- Job: hold a hub motor's fixed axle on top of a steel swing arm, and seat the suspension spring above it.
- Datum: the arm's flat top, under the axle's centre.
- Axle: 17 mm diameter, with flats 14 mm apart above and below; the lower flat lies on the arm. It runs crosswise.
- Arm: 42 mm wide, with four 5.5 mm holes, 10 mm either way along the axle and 22 mm fore and aft.
- Torque: the motor turns the axle with up to 15 N m, in both directions. It must not creep.
- Spring: 30 mm outside diameter, 83 mm free length, 2.7 N/mm. Its upper end stands 65.5 mm above the arm, and it must press with 100 N there, and 141 N at full travel.
- An upright lug crosses the arm 35 mm behind the axle.
- For service the motor slides out sideways, and tools reach the joint only from below.

The product is a delivery robot; it needs 6,000 of these a year.

Torque is held by squeezing the flats. They are 9.6 mm wide, so 15 N m needs at least 1.6 kN of clamping (15,000 ÷ 9.6); with less, the axle tips on their edges. The bolts are set to twice as much, 3.2 kN together.

The block is 6061-T6 flat bar, 40 × 60 × 21 mm, with a milled slot. The slot is 13.8 mm deep for 14 mm flats, which leaves 0.2 mm under the block's feet. The four M5 bolts therefore press on the axle and not on the arm. At 3.2 kN the bridge over the slot, 5.2 mm at its thinnest, sees about 150 MPa (1,600 N × 17 mm ÷ 180 mm³); the alloy yields at about 240 MPa. That takes only 0.8 N m on each bolt (0.2 × 800 N × 5 mm), with threadlocker, and the drawing must say so. The 5 to 6 N m usual for M5 gives over 5 kN a bolt, which would bend the bridge to about its yield and bring the feet down on the arm. The slot is 17.2 mm wide, so the block passes easily over the axle.

The M5 threads run through the block, so the bolts come up from below and the motor is released from there. With the motor out, the spring holds the feet down on the arm, and the slot is then 0.2 mm too low for the flats. So the bolts stay in, two turns slack, and two opposite heads are pushed up, against up to 100 N, while the axle slides back in. Set threadlocker drags enough to use up the 0.8 N m before the axle is gripped. So each bolt is then taken out in turn, it and its hole are cleaned, and it goes back with fresh threadlocker; all four are tightened before that sets.

For 100 N the spring must be about 46 mm long, so its foot belongs 19.2 mm above the arm. A recess 2 mm deep and 31 mm across puts it there and keeps it centred.

The part in FreeCAD (millimetres):

```python
"""Axle clamp. Its slot is shallower than the axle's flats, so that the bolts squeeze the axle onto the arm.
x runs along the axle, and z = 0 is the block's feet, 0.2 above the arm's top."""

import FreeCAD as App
import Part
from FreeCAD import Vector

AXLE_D = 17
AXLE_FLATS = 14
CLAMP_L, CLAMP_W, CLAMP_H, CLAMP_GAP, CLAMP_BOLTS, SEAT_DEEP = 60, 40, 21, 0.2, (20, 44), 2
SPRING_D = 30

CLAMP_HOLES = [Vector(x, y, 0) for x in (CLAMP_BOLTS[0] / 2, -CLAMP_BOLTS[0] / 2) for y in (CLAMP_BOLTS[1] / 2, -CLAMP_BOLTS[1] / 2)]

clamp = Part.makeBox(CLAMP_W, CLAMP_L, CLAMP_H, Vector(-CLAMP_W / 2, -CLAMP_L / 2, 0))
slot_w = AXLE_D + 0.2
slot = Part.makeBox(CLAMP_W, slot_w, AXLE_FLATS - CLAMP_GAP, Vector(-CLAMP_W / 2, -slot_w / 2, 0))
seat = Part.makeCylinder((SPRING_D + 1) / 2, SEAT_DEEP, Vector(0, 0, CLAMP_H - SEAT_DEEP))
holes = [Part.makeCylinder(5 / 2, CLAMP_H, p) for p in CLAMP_HOLES]

result = clamp.cut([slot, seat] + holes)
Part.show(result)
```
